- Fixed carrier of a camera's pan axis, inside its base.
- Datum: pan axis and the upper face, z up, mm.
- Hangs under four plastic bosses at (±29, ±29), z 0, for 2.9 mm screws from below.
- Two flanged bearings, 24 outside, 5 wide, flange 26 × 1.1. Their outer ends lie at z 2.6 and −13.1.
- Stepper below, 36.5 across, axis at x 58.4: centring boss 16, M3 threads at y ±21.9. It must slide 1.5 each way to tension the belt.
- Sensor on top, M3 threads at (35, ±7).
- A pulley turns above, from z 0.8, rim 23 inside radius. Its 9° stop finger sweeps radius 17 to 23.5, z 2.8 to 5.8. It points to +x at home and must stop 171° each way.
- Loads: 9.5 N m tilting the axis; 4 N m on the stop.
- 20,000 a year.

Motor, sensor, stop and two bearings need one stiff piece with many levels, which is a die casting: A380, 3 mm plate, tapered to draw.

The 9.5 N m tilts the axis between bearings whose middles are 10.7 mm apart, as a pair of forces of about 890 N. They must lie in line, so a single 23.99 mm bore is machined right through the 31 mm hub. The hub's ends, 1.5 mm above and 12 mm below the face, take the bearing flanges.

The plate is 70 mm wide, with a 56 mm arm out to the motor. Slots there are cut for the 3 mm of motor travel. Under the sensor's screws a 2 mm pad lengthens the threads to 5 mm.

The pad must also let the motor use all of that travel, which brings its near side in to x 38.7. A 7 mm pad with a 0.8 mm root fillet would reach x 39.2, and the motor would meet it after sliding about 1 mm inward, not 1.5. So the pad is 6 mm wide and its fillet 0.3 mm, which leaves a gap of 0.4 mm at full travel and at least 1.3 mm of metal beside the threads.

A 9° lug opposite home leaves 180 − 9 = 171° each way. It rises to 4.8 mm, so it meets the finger over 2 mm of height. The 4 N m makes 206 N there, about 50 MPa at its root. An 18° foot, 2 mm high, spreads that into the plate and passes under the finger.

The model, in FreeCAD:

```python
"""Pan flange."""

import math
import FreeCAD as App
import Part
from FreeCAD import Vector

M3 = 3
M3_CLEAR = 3.4
BELT_PITCH = 2
BELT_TEETH = 110
PULLEY_TEETH = 80
PINION_TEETH = 16
PULLEY_R, PINION_R = (teeth * BELT_PITCH / math.tau - 0.254 for teeth in (PULLEY_TEETH, PINION_TEETH))
FREE_RUN = BELT_TEETH * BELT_PITCH - (PULLEY_TEETH + PINION_TEETH) * BELT_PITCH / 2
CENTRES = (FREE_RUN + math.sqrt(FREE_RUN**2 - 8 * (PULLEY_R - PINION_R) ** 2)) / 4
STOP_IN = 17
STOP_OUT = 21.8
STOP_SPAN = 9
STOP_FOOT = 2
STOP_TOP = 4.8
MOTOR_EAR = 21.9
TENSION_SLOT = 3
SENSOR_X = 35
SENSOR_EAR = 7
SENSOR_SCREWS = [(SENSOR_X, -SENSOR_EAR), (SENSOR_X, SENSOR_EAR)]
MOTOR_SCREWS = [(CENTRES, -MOTOR_EAR), (CENTRES, MOTOR_EAR)]
DECK_T = 3
DECK_W = 70
DECK_ARM_W = 56
DECK_ARM_L = 71
DECK_SCREWS = [(x, y) for x in (-29, 29) for y in (-29, 29)]
HUB_D, HUB_TOP, HUB_BOTTOM = 31, 1.5, -12
PAN_BEARING_D = 24
PAN_SEAT_D = PAN_BEARING_D - 0.01


def polar(r, *angles):
    return [(r * math.cos(math.radians(a)), r * math.sin(math.radians(a))) for a in angles]


def lug(angle, reach=STOP_OUT, span=STOP_SPAN):
    """The outline of a stop. Its flanks point at the axis, so that two stops meet flat."""
    left, right = angle - span / 2, angle + span / 2
    return polar(STOP_IN, right, left) + polar(reach, left, right)


def polygon_wire(corners, radii, z, inset):
    """A counterclockwise polygon with rounded corners, moved inwards by inset."""
    points = [Vector(x, y, z) for x, y in corners]
    count = len(points)
    starts, mids, ends = [], [], []
    for i, point in enumerate(points):
        a = (point - points[i - 1]).normalize()
        b = (points[(i + 1) % count] - point).normalize()
        bisector = Vector(-a.y - b.y, a.x + b.x, 0)
        scale = 1 + a.dot(b)
        turn = a.cross(b).z
        side = 1 if turn > 0 else -1
        corner = point + bisector * (inset / scale)
        if radii[i]:
            r = radii[i] - side * inset
            t = r * abs(turn) / scale
            centre = corner + bisector * (side * r / scale)
            starts.append(corner - a * t)
            mids.append(centre - bisector * (side * r / bisector.Length))
            ends.append(corner + b * t)
        else:
            starts.append(corner)
            mids.append(None)
            ends.append(corner)
    edges = []
    for i in range(count):
        if mids[i] is not None:
            edges.append(Part.Arc(starts[i], mids[i], ends[i]).toShape())
        edges.append(Part.LineSegment(ends[i], starts[(i + 1) % count]).toShape())
    return Part.Wire(edges)


def slot_wire(a, b, r, z):
    """A slot of radius r around the line from a to b."""
    a, b = Vector(a[0], a[1], z), Vector(b[0], b[1], z)
    along = (b - a).normalize() * r
    across = Vector(-along.y, along.x, 0)
    return Part.Wire([
        Part.LineSegment(a - across, b - across).toShape(),
        Part.Arc(b - across, b + along, b + across).toShape(),
        Part.LineSegment(b + across, a + across).toShape(),
        Part.Arc(a + across, a - along, a - across).toShape(),
    ])


def tapered_polygon(corners, z, height, taper, radii=None):
    radii = radii or [0] * len(corners)
    inset = abs(height) * math.tan(math.radians(taper))
    return Part.makeLoft(
        [polygon_wire(corners, radii, z, 0), polygon_wire(corners, radii, z + height, inset)], True, True
    )


def tapered_slot(a, b, width, z, height, taper):
    inset = abs(height) * math.tan(math.radians(taper))
    return Part.makeLoft(
        [slot_wire(a, b, width / 2, z), slot_wire(a, b, width / 2 - inset, z + height)], True, True
    )


def edges_in(shape, low, high):
    """The edges whose centres lie in the box from low to high."""
    box = App.BoundBox(*low, *high)
    return [edge for edge in shape.Edges if box.isInside(edge.CenterOfMass)]


deck_half = [
    (-DECK_W / 2, -DECK_W / 2),
    (DECK_W / 2, -DECK_W / 2),
    (DECK_W / 2 + 7, -DECK_ARM_W / 2),
    (DECK_ARM_L, -DECK_ARM_W / 2),
]
deck_corners = deck_half + [(x, -y) for x, y in reversed(deck_half)]
deck_radii = [6, 3, 3, 6, 6, 3, 3, 6]
flange = tapered_polygon(deck_corners, 0, -DECK_T, 3, deck_radii)

hub_profile = [
    (0, HUB_TOP),
    (HUB_D / 2 - 0.5, HUB_TOP),
    (HUB_D / 2, 0),
    (HUB_D / 2 + 1.5, -DECK_T),
    (HUB_D / 2, -DECK_T - 1.5),
    (HUB_D / 2 - 0.4, HUB_BOTTOM),
    (0, HUB_BOTTOM),
]
hub_wire = Part.makePolygon([Vector(x, 0, z) for x, z in hub_profile + hub_profile[:1]])
hub = Part.Face(hub_wire).revolve(Vector(0, 0, 0), Vector(0, 0, 1), 360)
flange = flange.fuse(hub).removeSplitter()

# narrow, to clear the motor at full travel
sensor_boss = tapered_slot(*SENSOR_SCREWS, 6, -DECK_T, -2, 5)
flange = flange.fuse(sensor_boss).removeSplitter()
flange = flange.makeFillet(
    0.3, edges_in(flange, (SENSOR_X - 5, -12, -DECK_T - 0.1), (SENSOR_X + 5, 12, -DECK_T + 0.1))
)

stop_foot = tapered_polygon(lug(180, STOP_OUT + 0.4, 2 * STOP_SPAN), 0, STOP_FOOT, 1.5)
flange = flange.fuse(stop_foot).removeSplitter()
flange = flange.makeFillet(0.6, edges_in(flange, (-STOP_OUT - 1, -4, -0.1), (-STOP_IN + 1, 4, 0.1)))
stop = tapered_polygon(lug(180), STOP_FOOT, STOP_TOP - STOP_FOOT, 1.5)
flange = flange.fuse(stop).removeSplitter()

openings = [
    tapered_slot((x - TENSION_SLOT / 2, y), (x + TENSION_SLOT / 2, y), width, 0, -DECK_T, -2)
    for x, y, width in [(CENTRES, 0, 16.5)] + [(x, y, M3_CLEAR) for x, y in MOTOR_SCREWS]
]
openings += [
    Part.makeCone(
        M3_CLEAR / 2 + DECK_T * math.tan(math.radians(2)), M3_CLEAR / 2, DECK_T, Vector(x, y, -DECK_T)
    )
    for x, y in DECK_SCREWS
]
holes = [
    Part.makeCylinder(d / 2, HUB_TOP - HUB_BOTTOM, Vector(x, y, HUB_BOTTOM))
    for x, y, d in [(x, y, M3) for x, y in SENSOR_SCREWS] + [(0, 0, PAN_SEAT_D)]
]
flange = flange.cut(openings + holes).removeSplitter()

result = flange
Part.show(result)
```
